- Seals the flat joint between the two cast halves of a motor pod, with electronics inside.
- Datum: the rotor's axis; x points outward along the arm.
- The joint's outline: a circle of 36 mm radius; a nose out to 48 mm radius, 40 mm wide; and a neck back to x = −92, 46 mm wide, which flares to 60 at x = −18. The housing's walls are 2 mm.
- A 30 mm tube lies in the neck, its axis in the joint, with an O-ring round it at x = −82.5.
- M3 screws cross the joint at (−87, ±19.3), (−78, ±19.3) and (20, ±24).
- The closed gap is 0.8 mm.
- IP65, spray chemicals, warmth from the electronics.
- 12,000 a year.

The joint is flat and the gap is even, so a gasket cut from sheet does the work and needs only a steel-rule die. Silicone stands the pod's warmth. Spray chemicals are its weak side: the oil solvents in some of them swell it, and its outer edge lies open to the spray. Before sheet is ordered, a strip must be soaked in the sprays to be used; if it swells, the same die cuts FKM. At 1 mm thick it is squeezed by a fifth in the 0.8 mm gap. In the neck the tube stops the castings at that gap, but at the two screws by the rotor no metal meets: driven hard, they crush the gasket and bow the castings. They must be turned only until the gap there is 0.8 mm, and be held by thread lock.

Round the housing the strip is 3.1 mm wide. It covers the 2 mm wall with 1.1 mm to spare inside, and is less likely to tear than a 2 mm one. At the two screws by the rotor it widens into ears of 4.8 mm radius, so water can't follow a screw in.

The leak to fear is where tube, O-ring and both castings meet. There the gasket's inner edges stand 14.8 mm from the axis, 0.2 mm less than the tube's radius, so they press on the tube and the O-ring.

The model, in build123d:

```python
"""Pod gasket."""

from build123d import *

TUBE_D = 30
POD_R = 36
NECK_END = -92
NECK_HALF = 23
NOSE_R = 48
NOSE_HALF = 20
POD_CLAMP_SCREWS = [(x, y) for x in (-87, -78) for y in (-19.3, 19.3)]
POD_COVER_SCREWS = [(20, -24), (20, 24)]


def both_sides(half):
    """An outline from its left half, which runs from nose to tail."""
    return half + [(x, -y) for x, y in reversed(half)]


def corners(x0, x1, y0, y1):
    return [(x0, y0), (x1, y0), (x1, y1), (x0, y1)]


POD_GASKET_W = 3.1
NECK_PLAN = both_sides([(-18, 30), (-34, NECK_HALF), (NECK_END, NECK_HALF)])

lip = TUBE_D / 2 - 0.2  # the inner edges press on the tube and on its O-ring
with BuildPart() as gasket:
    for wall, mode in ((0, Mode.ADD), (POD_GASKET_W, Mode.SUBTRACT)):
        with BuildSketch():
            Circle(NOSE_R - wall)
            Polygon(*corners(0, 60, wall - NOSE_HALF, NOSE_HALF - wall), align=None, mode=Mode.INTERSECT)
            Circle(POD_R - wall)
            Polygon(*(corners(NECK_END, 0, -lip, lip) if wall else NECK_PLAN), align=None)
            if wall:
                with Locations(*POD_COVER_SCREWS):  # an ear seals each screw
                    Circle(4.8, mode=Mode.SUBTRACT)
        extrude(amount=1, mode=mode)
    with Locations(*POD_COVER_SCREWS, *POD_CLAMP_SCREWS):
        Hole(3.2 / 2)

result = gasket.part
```
